Close the open back of a lifting mast. The mast is 1,965 mm high, with a rear opening 168 mm wide. Two lift arms travel up and down in that opening, each between 70.5 and 80 mm from the middle, so a slot must stay free on both sides. Two 7 mm cables, one above the other, run through the slot along the inner face of one arm, and come to 60 mm from the middle.

Tongues at the top and bottom of the mast, 94 mm wide, stand 2 mm inside its rear face. Each has two M6 nuts, 30 mm either side of the middle and 20 mm from the mast's end. Brush strips with a back 10 mm wide and 3 mm thick will be glued along both sides of the cover to close the slots. Fitters take the cover off to reach the chain. Our press brake bends 1,250 mm at most. 300 a year.

At 1,965 mm the cover is too long for the brake, so I saw it from stock S235 channel, 110 x 15 x 2 mm, and drill four holes.

The width leaves 15.5 mm between the cover and each lift arm. The brush's back takes 3 mm of that, and still clears the cables by 2 mm. The whole slot, from the cover to the edge of the opening, is 29 mm wide, so beyond the brush's back the bristles have 26 mm to cross: 25 mm bristles close it to 1 mm. The 15 mm legs give the 10 mm brush back a full face to stick to, and they stiffen a long sheet that is held only at its ends. Inside, the channel is 106 mm wide and slips over the 94 mm tongues. Its 2 mm wall fills their setback, so the back is flush with the mast. The 6.6 mm holes, 20 mm from each end, let a fitter remove it with four screws.

The model, in CadQuery:

```python
"""Mast cover."""

import cadquery as cq

CLEAR = {3: 3.4, 4: 4.5, 5: 5.5, 6: 6.6, 8: 9, 10: 11}


def both(half, centre=0):
    return centre - half, centre + half


MAST_FOOT_Z, MAST_TOP_Z = 285, 2250
CAP_SCREW_Z = MAST_TOP_Z - 20
COVER_HALF, COVER_LEGS, COVER_WALL, COVER_SCREW_Y = 55, 15, 2, 30


def channel(width, legs, wall, length):
    """A stock channel along z, with its back on y = 0."""
    inside = (
        cq.Workplane("XY", origin=(0, wall, 0))
        .box(width - 2 * wall, legs - wall, length, centered=(True, False, False))
    )
    return cq.Workplane("XY").box(width, legs, length, centered=(True, False, False)).cut(inside)


COVER_SCREW_Z = (MAST_FOOT_Z + MAST_TOP_Z - CAP_SCREW_Z, CAP_SCREW_Z)

screw_holes = (
    cq.Workplane("XZ")
    .pushPoints([(x, z - MAST_FOOT_Z) for x in both(COVER_SCREW_Y) for z in COVER_SCREW_Z])
    .circle(CLEAR[6] / 2)
    .extrude(-COVER_WALL)
)

cover = channel(2 * COVER_HALF, COVER_LEGS, COVER_WALL, MAST_TOP_Z - MAST_FOOT_Z).cut(screw_holes)

result = cover
```
